The forward camera of a mini quadcopter is tilted by hand, from level to 45° down, and this is the front half of its housing. All sizes are from the tilt axis, with the camera level. Two cheeks stand 20 mm apart; each holds a rubber ring of 3 mm bore and 1 mm cord, centred 11.7 mm from the middle, and has a 3.3 mm passage beyond it. The camera module has a barrel 8.1 mm across and 3.8 mm long, which starts 5.6 mm ahead of the axis; behind it is a case 8.5 mm square and 3.8 mm deep, and the module is glued into this half. The rear half meets this one 1.5 mm behind the axis, with two 1.4 x 5 screws at 6.7 mm each side. The body's underside is 13 mm above. It is pushed by fingers and hits the ground in falls. Make 200,000 a year.

The lens has to stay square to its frame and the tilt has to hold by friction, so the seat and both pivot pins belong in one stiff piece: ABS, moulded.

The pins are 3 mm thick and reach 12.7 mm from the middle, through the rubber rings. The mould parts through their axis, so no slide is needed for them.

The housing swells from a face 17.5 x 11.8 mm to 18.9 x 15.3 mm at the axis, which leaves about 0.5 mm to each cheek. The face's edge swings at about 11.3 mm radius and clears the body above.

An 8.2 mm bore guides the barrel, and the sleeve round it ends 5.6 mm ahead of the axis, where the module's case stops against it. The lens lies only 0.2 mm behind the rim of the face, which takes the knocks on flat ground; a stone or a fingertip can still touch the lens. Two 3.4 mm bosses with 1.1 mm pilots hold the screws, just outside the square case.

CAD program (build123d, mm):

```python
"""Camera front. Framed face, lens seat and the two pivot pins."""

import math
from build123d import *

PLATE = 1.1
ROUND_DRAFT = 1.2
SMALL, LARGE = 1.4, 1.7  # tapping screws
PILOT = {SMALL: 1.1, LARGE: 1.35}
CAMERA_FACE = -9.6
CAMERA_SPLIT = 1.5
CAMERA_HALF = 9.45
CAMERA_ROWS = [(CAMERA_FACE, 7.9, 8.9, 5.9), (-5.6, 9.1, 9.35, 7.4), (0, CAMERA_HALF - 0.1, CAMERA_HALF, 7.65)]  # y, half width at corner and middle, half height
CAMERA_RING_X = 11.7  # friction rings inside the cheeks
LENS_D = 8.2
CAMERA_PIN_D = 3
CAMERA_SCREW_X = 6.7


def tan(degrees):
    return math.tan(math.radians(degrees))


def both_sides(half):
    """A symmetric outline from its +x half, listed from bottom to top."""
    return [*half, *[(-p[0], *p[1:]) for p in half[::-1]]]


def pair(x, y, *_):
    return [(x, y), (-x, y)]


def outline(corners, inset=0.0):
    """A face through corners (x, y) or (x, y, radius), drawn inward by inset."""
    if sum(a[0] * b[1] - b[0] * a[1] for a, b in zip(corners, [*corners[1:], corners[0]])) < 0:
        corners = corners[::-1]
    spots, bends = [Vector(*c[:2]) for c in corners], []
    for k, here in enumerate(spots):
        come, go = (here - spots[k - 1]).normalized(), (spots[(k + 1) % len(spots)] - here).normalized()
        turn = math.atan2(come.cross(go).Z, come.dot(go))
        left = Vector(-come.Y - go.Y, come.X + go.X).normalized()
        here = here + left * (inset / math.cos(turn / 2))
        if len(corners[k]) > 2 and corners[k][2]:
            r = max(corners[k][2] - math.copysign(1, turn) * inset, 0.2)
            run = r * math.tan(abs(turn) / 2)
            bends.append([here - come * run, here + left * math.copysign(r / math.cos(turn / 2) - r, turn), here + go * run])
        else:
            bends.append([here])
    edges = []
    for bend, after in zip(bends, [*bends[1:], bends[0]]):
        if len(bend) > 1:
            edges.append(Edge.make_three_point_arc(*bend))
        edges.append(Edge.make_line(bend[-1], after[0]))
    return Face(Wire(edges))


def boss(places, d, z0, z1, draft=ROUND_DRAFT, mode=Mode.ADD, plane=Plane.XY):
    """Feature: round bosses of diameter d at z0, narrowing by draft toward z1."""
    high, way = abs(z1 - z0), plane.z_dir * math.copysign(1, z1 - z0)
    with Locations(*[Plane(plane.from_local_coords((*p, z0)), z_dir=way).location for p in places]):
        if draft and high > 3:
            Cone(d / 2, d / 2 - high * tan(draft), high, align=(Align.CENTER, Align.CENTER, Align.MIN), mode=mode)
        else:
            Cylinder(d / 2, high, align=(Align.CENTER, Align.CENTER, Align.MIN), mode=mode)


def bore(places, d, z0, z1, draft=0.0, plane=Plane.XY):
    """Feature: holes of diameter d at their mouth z0."""
    boss(places, d, z0, z1, draft, Mode.SUBTRACT, plane)


def lead_in(places, d, z, way, size=0.3, plane=Plane.XY):
    """Feature: a chamfer at the mouth z of holes that run in the direction way."""
    with Locations(*[Plane(plane.from_local_coords((*p, z)), z_dir=plane.z_dir * way).location for p in places]):
        Cone(d / 2 + size, d / 2 - 0.1, size + 0.1, align=(Align.CENTER, Align.CENTER, Align.MIN), mode=Mode.SUBTRACT)


AFT = Plane(origin=(0, 0, 0), x_dir=(-1, 0, 0), z_dir=(0, 1, 0))  # sketches (-x, z), drawn along +y
OUTWARD = Plane.YZ  # sketches (y, z), drawn along +x


def camera_section(row, wall=0.0):
    _, corner, middle, high = row
    return outline(both_sides([(corner, -high, 1.2), (middle, 0, 12), (corner, high, 1.2)]), wall)


(face, mid, back), screws = CAMERA_ROWS, pair(CAMERA_SCREW_X, 0)
with BuildPart() as front:
    loft([AFT.offset(y) * camera_section(row) for y, row in ((face[0], face), (mid[0], mid), (back[0], back), (CAMERA_SPLIT, back))], ruled=True)
    extrude(AFT.offset(CAMERA_FACE) * camera_section(face, 1), amount=0.3, dir=(0, 1, 0), mode=Mode.SUBTRACT)
    with BuildPart(mode=Mode.SUBTRACT) as room:
        loft([AFT.offset(y) * camera_section(row, PLATE) for y, row in ((face[0] + 1.4, face), (mid[0] + 0.2, mid), (CAMERA_SPLIT, back))], ruled=True)
        boss(screws, 3.4, CAMERA_SPLIT, CAMERA_FACE, -ROUND_DRAFT, Mode.SUBTRACT, AFT)
        boss([(0, 0)], LENS_D + 2.1, -5.6, CAMERA_FACE, -ROUND_DRAFT, Mode.SUBTRACT, AFT)
    bore([(0, 0)], LENS_D, CAMERA_FACE, 0, plane=AFT)
    bore(screws, PILOT[SMALL], CAMERA_SPLIT, -6, plane=AFT)
    lead_in(screws, PILOT[SMALL], CAMERA_SPLIT, -1, 0.2, AFT)
    for side in (1, -1):
        boss([(0, 0)], CAMERA_PIN_D, side * (CAMERA_HALF - 0.6), side * (CAMERA_RING_X + 1), 0, plane=OUTWARD)
    chamfer(front.edges().group_by(Axis.X)[0] + front.edges().group_by(Axis.X)[-1], 0.3)

result = front.part
```
